This is the rotor shaft of a servo motor for 8,000 rpm and 3.3 N m peak. Stations are from the flange face, positive forward. A coupling hub with two M4 set screws, at 7.5 and 14.5, slides on a standard 9 x 20 mm end with an M3 centre hole. A 12 mm lip seal runs between 0 and -5. The front bearing, 12 mm bore, sits from -9 to -17 and fixes the rotor lengthways; the rear one, 10 mm bore, sits from -132 to -138. A pressed stack of 14 mm bore fills -30.9 to -101.1. A resolver rotor of 10 mm bore lies from -141 to -157, with a spacer ahead of it and an M8 x 1 lock nut, 8 mm high, behind. Make 600 a year.

Torque is modest: at the 8.6 mm grinding relief by the shaft end, 3.3 N m gives 26 MPa, and a little more across the set screws' flat. C45 covers that, and it can be induction hardened where the lip would otherwise wear a groove. The shaft is turned from bright bar and ground between centres, so all seats share one axis.

A 16 mm collar parts the two ends. The front bearing is pressed against it and held by a circlip; the stack is pressed against its other side. The diameters fall away from the collar, so each piece slides freely to its seat. The seal track is 11.97 mm, just under the bearing's 12.01 mm seat, so that the bearing doesn't score it.

At the rear, the nut clamps resolver, spacer and bearing against a 13 mm shoulder. The shaft ends at -166.5, 1.5 mm beyond the nut.

A flat 0.8 mm deep, from 4 to 18, takes both set screws and keeps their burrs off the fit.

CAD program (FreeCAD, mm):

```python
"""Shaft."""

import math
import FreeCAD as App
import Part
from FreeCAD import Vector

LEAD_IN = 0.5
EDGE = 0.3
SLIP = 0.03
SLEEVE_PRESS = 0.03  # sleeve and balance rings are warmed and pressed home against the collar
JOURNAL = 0.01  # m5 in bearings with C3 play
PITCH = {2: 0.4, 2.5: 0.45, 3: 0.5, 4: 0.7, 5: 0.8}
SHEET_T = 0.5
SHEETS = 120
CORE_L = SHEETS * SHEET_T
CORE_FRONT = -36
CORE_REAR = CORE_FRONT - CORE_L
SLEEVE_BORE = 14
MAGNET_PLAY = 0.1  # at each end of the two rows
SLEEVE_L, SLEEVE_REAR = CORE_L + 2 * MAGNET_PLAY, CORE_REAR - MAGNET_PLAY
BALANCE_L = 5
COLLAR_END, SEAT_END = SLEEVE_REAR + SLEEVE_L + BALANCE_L, SLEEVE_REAR - BALANCE_L
FRONT_BEARING, REAR_BEARING = (12, 28, 8, 17.1), (10, 22, 6, 13.8)  # 6001, 6900: bore, outside, width, inner ring
FRONT_SEAT, REAR_SEAT = -9, -132  # stations of the bearings' front faces
COLLAR_D = 16
WAIST_D = 13
SHAFT_END_D, SHAFT_END_L = 9, 20  # shaft end of the 55 frame, ground 0.01 under so that the coupling hub slides on
FLAT_DEPTH, FLAT_FROM, FLAT_TO = 0.8, 4, 18
CENTRE_TAP, CENTRE_TAP_L, CENTRE_D = 3, 7, 3
CENTRE_SEAT_D, CENTRE_ANGLE = 5.3, 60  # cone of DIN 332-D M3, on which the shaft is ground and the rotor is held
RELIEF_W, RELIEF_DEPTH = 1.1, 0.2
SHAFT_CLIP = (11.5, 1.1, 1)  # DIN 471 12: groove diameter, groove width, ring
NUT_THREAD = 8
NUT_PITCH = 1
THREAD_L = 9.5
RESOLVER_L = 16
RESOLVER_FRONT = -141
RESOLVER_REAR = RESOLVER_FRONT - RESOLVER_L
SHAFT_REAR = RESOLVER_REAR - THREAD_L


def chamfered(outline):
    """A turned outline as (diameter, z), with its chamfers worked in."""
    points = []
    for k, (d, z, *size) in enumerate(outline):
        if not size:
            points.append((d, z))
            continue
        for other in (outline[k - 1], outline[(k + 1) % len(outline)]):
            share = size[0] / math.hypot((other[0] - d) / 2, other[1] - z)
            points.append((d + (other[0] - d) * share, z + (other[1] - z) * share))
    return points


def turned(outline):
    """The solid of a turned outline, given from the top down."""
    points = [Vector(d / 2, 0, z) for d, z in chamfered(outline)]
    face = Part.Face(Part.makePolygon(points + points[:1]))
    return face.revolve(Vector(0, 0, 0), Vector(0, 0, 1), 360)


def ring(bore, outside, start, end):
    base = Vector(0, 0, start)
    return Part.makeCylinder(outside / 2, end - start, base).cut(Part.makeCylinder(bore / 2, end - start, base))


def point_length(d, angle=140):
    """The height of a drill's point."""
    return d / 2 / math.tan(math.radians(angle / 2))


def drill_depth(size, depth):
    """How deep the full tap drill goes under a thread of that depth."""
    return depth + 2 * PITCH[size]


def tapped_hole(d, depth):
    """A tapped hole below z = 0 that ends in the drill's point; d is the thread's size."""
    core, full = d - PITCH[d], drill_depth(d, depth)
    return turned([(0, 0), (d, 0), (d, -depth), (core, -depth), (core, -full), (0, -full - point_length(core))])


BEARING_BACK = FRONT_SEAT - FRONT_BEARING[2]
END_FIT = SHAFT_END_D - 0.01
FRONT_FIT, REAR_FIT, RESOLVER_FIT = FRONT_BEARING[0] + JOURNAL, REAR_BEARING[0] + JOURNAL, REAR_BEARING[0] - 0.02
SLEEVE_FIT = SLEEVE_BORE + SLEEVE_PRESS
SEAL_TRACK, TRACK_END = FRONT_BEARING[0] - SLIP, FRONT_SEAT + 0.8  # the bearing passes over the lip's track without scoring it
REAR_BACK = REAR_SEAT - REAR_BEARING[2]
THREAD_RELIEF_D, THREAD_RELIEF_W = NUT_THREAD - 1.5 * NUT_PITCH, 2
THREAD_SHOULDER = RESOLVER_REAR + THREAD_RELIEF_W


def shaft_front():
    """From the shaft end to the collar."""
    return [(0, SHAFT_END_L), (END_FIT, SHAFT_END_L, LEAD_IN), (END_FIT, 0), (SEAL_TRACK, 0, LEAD_IN),
            (SEAL_TRACK, TRACK_END), (FRONT_FIT, TRACK_END - LEAD_IN), (FRONT_FIT, BEARING_BACK), (COLLAR_D, BEARING_BACK, EDGE)]


def shaft_rear():
    """From the nut's thread to the collar."""
    return [(0, SHAFT_REAR), (NUT_THREAD, SHAFT_REAR, 0.7), (NUT_THREAD, THREAD_SHOULDER), (RESOLVER_FIT, THREAD_SHOULDER, EDGE),
            (RESOLVER_FIT, REAR_BACK - 1), (REAR_FIT, REAR_BACK - 0.5), (REAR_FIT, REAR_SEAT), (WAIST_D, REAR_SEAT, EDGE),
            (WAIST_D, SEAT_END - 2), (SLEEVE_FIT, SEAT_END), (SLEEVE_FIT, COLLAR_END), (COLLAR_D, COLLAR_END)]


FRONT_GROOVES = [(SHAFT_END_D - 2 * RELIEF_DEPTH, 0, RELIEF_W), (SHAFT_CLIP[0], FRONT_SEAT, SHAFT_CLIP[1]), (FRONT_BEARING[0] - 2 * RELIEF_DEPTH, BEARING_BACK, RELIEF_W)]
REAR_GROOVES = [(THREAD_RELIEF_D, THREAD_SHOULDER - THREAD_RELIEF_W, THREAD_RELIEF_W), (REAR_BEARING[0] - 2 * RELIEF_DEPTH, REAR_SEAT - RELIEF_W, RELIEF_W),
                (SLEEVE_BORE - 2 * RELIEF_DEPTH, COLLAR_END - RELIEF_W, RELIEF_W)]
CENTRE_DEPTH, CENTRE_SEAT_DEPTH = point_length(CENTRE_D, CENTRE_ANGLE), point_length(CENTRE_SEAT_D, CENTRE_ANGLE)

shaft = turned(shaft_front() + shaft_rear()[::-1])
for root, z, width in FRONT_GROOVES + REAR_GROOVES:
    shaft = shaft.cut(ring(root, COLLAR_D + 1, z, z + width))
shaft = shaft.cut(Part.makeBox(SHAFT_END_D, 2 * FLAT_DEPTH, FLAT_TO - FLAT_FROM,
                               Vector(-SHAFT_END_D / 2, SHAFT_END_D / 2 - FLAT_DEPTH, FLAT_FROM)))
shaft = shaft.cut(tapped_hole(CENTRE_TAP, CENTRE_TAP_L).translated(Vector(0, 0, SHAFT_END_L)))
shaft = shaft.cut(Part.makeCone(0, CENTRE_SEAT_D / 2, CENTRE_SEAT_DEPTH, Vector(0, 0, SHAFT_END_L - CENTRE_SEAT_DEPTH)))
shaft = shaft.cut(Part.makeCone(CENTRE_D / 2, 0, CENTRE_DEPTH, Vector(0, 0, SHAFT_REAR)))

result = shaft.removeSplitter()
Part.show(result)
```
